This strip ties a removable changing top to the chest below it. Distances are back from the chest's rear edge and sideways from the middle.

- The chest's top is 16 mm thick. Steel brackets lie flat against its underside and run on backward; their holes for 4 x 15 screws are 23 mm back, at ±355 and ±385 mm.
- A rear barrier, 840 mm wide, has its front face 68 mm back. Its 4 x 50 screws come forward through 22 mm of board, level with the middle of the chest's top, at 0 and ±300 mm.
- Side barriers, 22 mm thick, are centred at ±407 mm, on a 3 mm board that is glued over the strip and also lies flat on the chest's top.
- A parent leaning on the front lifts the rear with up to 36 N.
- The top must drop on without rubbing.
- 2,000 a year.

The strip must be level with the chest's top on both faces: above, so that the thin board lies flat, and below, so that the brackets do. That makes it 16 mm thick. It is MDF, 840 x 67 mm, cut, bored and lacquered, and clears the chest by 1 mm.

Four pilots in the underside meet the brackets' holes. They are 13 mm deep, so the screws stay inside the board. The 36 N of lift is only 9 N a screw.

One countersunk hole at each end takes a 4 x 50 screw up into the side barrier, where 31 mm of it holds. Three pilots in the rear edge, 29 mm deep, take the rear barrier's screws at mid-thickness, so they are least likely to split the edge. The lower edges are rounded to 1 mm.

The part in OpenSCAD (millimetres):

```openscad
// Rear leaf.

$fn = 96;

DEPTH = 530;
BOARD = 16;  // carcass and drawers
THICK = 22;  // frame and changing top
EDGE_R = 1;  // on the faces that a hand meets
TRAY_W = 840;
TRAY_D = 720;
LEAF_D = 100;
BARRIER_INSET = 2;
TRAY_PLAY = 1;  // between each leaf and the chest
LONG = [4, 50];
SHORT = [4, 15];
PILOT = 0.7;
SCREW_PLAY = 0.5;
TIP_ROOM = 1;
REAR_LEAF_Y = 555;
REAR_BARRIER_X = [-300, 0, 300];
BRACKET_X = [-370, 370];
BRACKET_T = 3;
BRACKET_PITCH = 30;
BRACKET_ROWS = [22, 67, 112];
HANDS = [-1, 1];
TRAY_REAR = TRAY_D - LEAF_D;
BARRIER_X = TRAY_W / 2 - BARRIER_INSET - THICK / 2;
DECK_REAR = TRAY_REAR - THICK;
REAR_LEAF_D = DECK_REAR - DEPTH - TRAY_PLAY;
REAR_LEAF_MID = DECK_REAR - REAR_LEAF_D / 2;
EPS = 0.01;

// The leaf lies underside up, with its rear edge towards -y.
REAR_LEAF_SCREWS = [for (h = HANDS) [h * BARRIER_X, REAR_LEAF_MID - REAR_LEAF_Y]];
HOLD_DOWN_SCREWS = [
    for (x = BRACKET_X, h = HANDS)
        [x + h * BRACKET_PITCH / 2, REAR_LEAF_MID - TRAY_REAR + BRACKET_ROWS[1]]
];

// Section of the board, with its two upper corners rounded.
module board_section(width) {
    hull() {
        translate([-width / 2, -BOARD])
            square([width, BOARD - EDGE_R]);
        for (h = HANDS)
            translate([h * (width / 2 - EDGE_R), -EDGE_R])
                circle(r = EDGE_R);
    }
}

// The rounded edges meet in mitres at the corners.
module board() {
    intersection() {
        rotate([90, 0, 0])
            linear_extrude(height = REAR_LEAF_D + 2 * EPS, center = true)
                board_section(TRAY_W);
        rotate([90, 0, 90])
            linear_extrude(height = TRAY_W + 2 * EPS, center = true)
                board_section(REAR_LEAF_D);
    }
}

module countersunk_hole() {
    translate([0, 0, -LONG[1]])
        cylinder(d = LONG[0] + SCREW_PLAY, h = LONG[1] + EPS);
    translate([0, 0, -LONG[0]])
        cylinder(r1 = 0, r2 = LONG[0] + EPS, h = LONG[0] + EPS);
}

module pilot(screw) {
    cylinder(d = PILOT * screw[0], h = screw[1] + TIP_ROOM);
}

module leaf() {
    difference() {
        board();

        // countersinks
        for (p = REAR_LEAF_SCREWS)
            translate(p)
                countersunk_hole();

        // pilots
        for (p = HOLD_DOWN_SCREWS)
            translate([p[0], p[1], BRACKET_T])
                rotate([180, 0, 0])
                    pilot(SHORT);
        for (x = REAR_BARRIER_X)
            translate([x, REAR_LEAF_MID - TRAY_REAR, -BOARD / 2])
                rotate([-90, 0, 0])
                    pilot(LONG);
    }
}

leaf();
```
